Background: a powered glove is held at the wrist by a buckled band. This is the half with the free end.

Requirements:
- One end is fixed in a recess under the palm pad, 18 mm wide, 12 mm long and 0.5 mm deep. That end is the datum.
- The buckle has openings 18.6 mm wide and at least 6 mm long on either side of its bar, and a prong of 1.2 mm wire.
- On a wrist 178 mm round, the prong passes the strap 39 mm from the datum. The band must fit wrists of 165 to 185 mm.
- A helper closes it with one hand.
- The glove's lines push it along the arm, with up to 40 N on this strap for 2 s. The pad may shift by up to 15 mm.
- Worn on bare skin and washed.
- 20 a year.

Skin contact and washing point to silicone. At this volume the strap is cut flat from 1.5 mm sheet, and the sheet bends into the buckle by itself, so it needs no mould.

It is 18 mm wide, which fills the pad's recess and leaves 0.3 mm on each side in the buckle. Six holes at 7 mm pitch lie 18 to 53 mm from the fixed end. Two are looser than the 178 mm setting and three tighter, so the band covers 157 to 192 mm. The holes are 2.6 mm for a 1.2 mm prong, so it is easily found, and they leave 15.4 mm of the width. About 21 mm remains beyond the last hole to pull by.

Plain silicone this thin gives too much under the sideways push. Between the pad's edge and the prong 27 mm of it are free. With a section of 27 mm² and a shear modulus of 0.6 N/mm² (40 Shore A), it resists a 15 mm shift with about 0.6 x 27 x 15 / 27 = 9 N, where 40 N push. So the sheet has two layers of woven polyester fabric in its middle, one with its threads at 45 degrees to the strap, the other with them along and across it. Threads along and across it alone would leave the shear to the silicone. Threads at 45 degrees alone would let it stretch lengthwise, at about 2.4 N/mm², and so bend sideways: with a second moment of 729 mm⁴ it would resist with 12 x 2.4 x 729 x 15 / 27³ = 16 N.

The sheet is laid up flat from two 0.5 mm silicone sheets, with the fabrics soaked in liquid silicone between them, and pressed to 1.5 mm. With both fabrics in the middle it still bends into the buckle, and soaked threads don't fray where it is cut.

With both, the push becomes a pull along the diagonal of the free part, which is 27 mm long, 18 mm wide and 32 mm from corner to corner: 40 x 32 / 18 = 71 N. If half the width carries it, that is 71 / 9 = 8 N per mm. The fabrics must together stretch by no more than 1% for each N per mm, so the diagonal grows by 8% or 2.5 mm, and the pad shifts by 2.5 x 32 / 18 = 4.4 mm. On a wrist of 185 mm the prong sits one hole further out, so 34 mm are free, 38.5 mm from corner to corner. The pull is then 40 x 38.5 / 18 = 86 N or 9.5 N per mm, the diagonal grows by 3.7 mm, and the pad shifts by 3.7 x 38.5 / 18 = 7.9 mm. The wrist's give and the buckle's half add to that. The pull also tightens the band, by 40 x 27 / 18 = 60 N on the 178 mm wrist and 40 x 34 / 18 = 76 N on the 185 mm one.

The buckle's half is plain silicone too. Its designer is asked for the same 1.5 mm sheet with both fabrics; until it has them, the band still misses this need. Whether the band then stays within 15 mm, and whether the skin bears the pull, has to be tested on an arm.

The part in CadQuery (millimetres):

```python
"""Rear tongue strap, drawn bent as it is worn; cut flat, it is 74 long.

The fixed end, the datum, is at x = 1.5, with its skin side at y = 0. x runs across the palm and y out of it (the hand's y and z), z along the arm.
"""

import math
import cadquery as cq

BAND_T, BAND_WIDTH = 1.5, 18  # silicone round two polyester fabrics, one with threads along and across, one at 45 degrees
SKIN = BAND_T / 2  # a band's middle line on the palm
BUCKLE_AT = (40.8, -8, 42)  # y and z of the centre bar, slope
TONGUE_START = 1.5
LOOP_R = 2.25
WEAVE = [(-6.2, -1.6, LOOP_R), (-3, 3.8, LOOP_R), (3, 3.8, LOOP_R), (6.2, -1.6, LOOP_R), (11, -1.6, 3), (17.5, -17)]  # the tongue's way through the buckle
PRONG_HOLE = 2.6
PRONG_PITCH = 7
TIGHTER_HOLES, LOOSER_HOLES = 3, 2  # the rear band fits wrists of 157 to 192


def toward(degrees):
    return cq.Vector(math.cos(math.radians(degrees)), math.sin(math.radians(degrees)), 0)


def heading(way):
    return math.degrees(math.atan2(way.y, way.x))


class Strap:
    """The middle line of a strap: straights and arcs, as legs of (length, degrees turned), through rounded corners."""

    def __init__(self, corners):
        points = [cq.Vector(c[0], c[1], 0) for c in corners]
        self.start, self.way, self.legs, used = points[0], heading(points[1] - points[0]), [], 0
        for a, b, c, corner in zip(points, points[1:], points[2:], corners[1:]):
            turn = (heading(c - b) - heading(b - a) + 180) % 360 - 180
            cut = corner[2] * math.tan(math.radians(abs(turn) / 2))
            self.legs += [((b - a).Length - used - cut, 0), (corner[2] * math.radians(abs(turn)), turn)]
            used = cut
        self.legs.append(((points[-1] - points[-2]).Length - used, 0))
        self.stations = [0]
        for length, _ in self.legs:
            self.stations.append(self.stations[-1] + length)
        self.length = self.stations[-1]

    def at(self, station, aside=0):
        """The point and the heading so far along the strap."""
        point, way = self.start, self.way
        for begin, (length, turn) in zip(self.stations, self.legs):
            run = min(max(station - begin, 0), length)
            bend = turn * run / length
            point += toward(way + bend / 2) * (run * math.sin(math.radians(bend / 2)) / math.radians(bend / 2) if bend else run)
            way += bend
        return point + toward(way - 90) * aside, way

    def place(self, station):
        """On the middle line: x along the strap, z out of its face."""
        point, way = self.at(station)
        return cq.Plane(origin=point, xDir=toward(way), normal=toward(way - 90))

    def profile(self, thickness):
        """The strap's edge view."""

        def spot(station, side):
            return self.at(station, side)[0].toTuple()[:2]

        side = thickness / 2
        runs = [(a, b, turn) for a, b, (_, turn) in zip(self.stations, self.stations[1:], self.legs)]
        outline = cq.Workplane("XY").moveTo(*spot(0, side))
        for first, last, turn in runs:
            if turn:
                outline = outline.threePointArc(spot((first + last) / 2, side), spot(last, side))
            else:
                outline = outline.lineTo(*spot(last, side))
        outline = outline.lineTo(*spot(self.length, -side))
        for first, last, turn in reversed(runs):
            if turn:
                outline = outline.threePointArc(spot((first + last) / 2, -side), spot(first, -side))
            else:
                outline = outline.lineTo(*spot(first, -side))
        return outline.close()


def buckle_point(u, w):
    """A point given in the buckle's coordinates: u from bow to tail, w away from the wrist."""
    y, z, slope = BUCKLE_AT
    point = cq.Vector(y, z, 0) + toward(-slope) * u + toward(90 - slope) * w
    return point.x, point.y


def tongue_strap():
    weave = [(*buckle_point(u, w), *radius) for u, w, *radius in WEAVE]
    y, z, _ = weave[0]
    shoulder = y - (SKIN - z) / math.tan(math.radians(BUCKLE_AT[2]))
    return Strap([(TONGUE_START, SKIN), (shoulder, SKIN, 8), *weave])


def tongue_holes(strap):
    hooked = strap.stations[4] + strap.legs[4][0] * 0.6
    return [(hooked - k * PRONG_PITCH, PRONG_HOLE) for k in range(-LOOSER_HOLES, TIGHTER_HOLES + 1)]


strap = tongue_strap()
width = BAND_WIDTH
holes = tongue_holes(strap)

band = strap.profile(BAND_T).extrude(width / 2, both=True)
for station, d in holes:
    band = band.cut(cq.Workplane(strap.place(station)).cylinder(BAND_T + 0.9, d / 2))

result = band
```
